Under a spraying drone's nose, a floor must carry the electronics box above and a 70 g radar and 90 g camera below. From the middle of the frame's front face, given as sideways / forward in mm, it hangs on M4 screws at ±62 / 7 and ±62 / 153, and M4 screws at ±88 / 45 and ±88 / 151 hold the nose's lower shell on top of it. The box takes 2.9 mm tapping screws from below at ±64 / 49 and 12 / 125; M3 screws from below hold the radar at -87 / 141 and 3 / 141, and the camera's stalk at 36 / 104, 36 / 130, 74 / 83 and 74 / 151. Sensor cables with plugs rise at 24 / 150.5. Dust and spray reach it, and 120 are needed a year.

Everything here bolts to one level, so a flat plate is enough: 198 mm wide and 167 mm long, with 8 mm corners. It reaches back into line with the frame's face, and 14 mm past the front supports.

The loads are small. The thickness follows from the threads: 4 mm gives an M3 screw eight turns. Radar and camera can then be unscrewed from below without reaching for nuts inside the closed nose. Their cables plug in inside the electronics box, so the nose must still be opened to change either. The other screws pass through clearance holes, 4.5 mm for M4 and 3.4 mm for the box. A 20 mm hole lets the sensor plugs through and leaves an edge for a grommet.

I laser cut it from 5052-H32, a sheet that resists corrosion well, and drill and tap the M3 holes in a jig. Tumbling takes off the sharp edges before anodising.

CAD program (FreeCAD, mm):

```python
"""Lower deck. The frame's front face is at y = -245 and forward is -y; the underside is at z = 0."""

import FreeCAD as App
import Part
from FreeCAD import Vector

Z = Vector(0, 0, 1)


def grid(xs, ys):
    return [(x, y) for x in xs for y in ys]


def both(size):
    return (size, -size)


FRAME_IN = 220
BEAM_W = 25
FRAME_OUT = FRAME_IN + BEAM_W
CHIN_SCREWS = grid(both(88), (-290, -396))
LOWER_DECK_T, LOWER_DECK_HALF, LOWER_DECK_Y = 4, 99, (-412, -FRAME_OUT)
DECK_POST_X = 62
KNEE_LEG = 14
DECK_POSTS = grid(both(DECK_POST_X), (-398,))
KNEE_FEET = grid(both(DECK_POST_X), (-FRAME_OUT - KNEE_LEG / 2,))
HUB_Y = -324
HUB_FOOT_SCREWS = [*grid(both(64), (30,)), (12, -46)]
RADAR_AT = (-42, -372)
RADAR_SCREWS = grid(both(45), (-14,))
CAMERA_AT = (68, -362)
STALK_SCREWS = grid((-32,), both(13)) + grid((6,), both(34))
SENSOR_WIRE_HOLE, SENSOR_WIRE_D = (24, -395.5), 20


def through(points, d, z, depth):
    """Holes that go down from height z."""
    return [Part.makeCylinder(d / 2, depth, Vector(x, y, z), -Z) for x, y in points]


def shifted(points, by):
    return [(x + by[0], y + by[1]) for x, y in points]


def plate(half, ys, t, r, bores):
    box = Part.makeBox(2 * half, ys[1] - ys[0], t, Vector(-half, ys[0], 0))
    corners = [e for e in box.Edges if abs(e.CenterOfMass.z - t / 2) < 0.01]
    return box.makeFillet(r, corners).cut(bores)


LOWER_DECK_TAPS = through(shifted(RADAR_SCREWS, RADAR_AT) + shifted(STALK_SCREWS, CAMERA_AT), 3, LOWER_DECK_T, LOWER_DECK_T)

sizes = [(4.5, DECK_POSTS + KNEE_FEET + CHIN_SCREWS), (3.4, shifted(HUB_FOOT_SCREWS, (0, HUB_Y))), (SENSOR_WIRE_D, [SENSOR_WIRE_HOLE])]
holes = [b for d, places in sizes for b in through(places, d, LOWER_DECK_T, LOWER_DECK_T)]

result = plate(LOWER_DECK_HALF, LOWER_DECK_Y, LOWER_DECK_T, 8, holes + LOWER_DECK_TAPS)
Part.show(result)
```
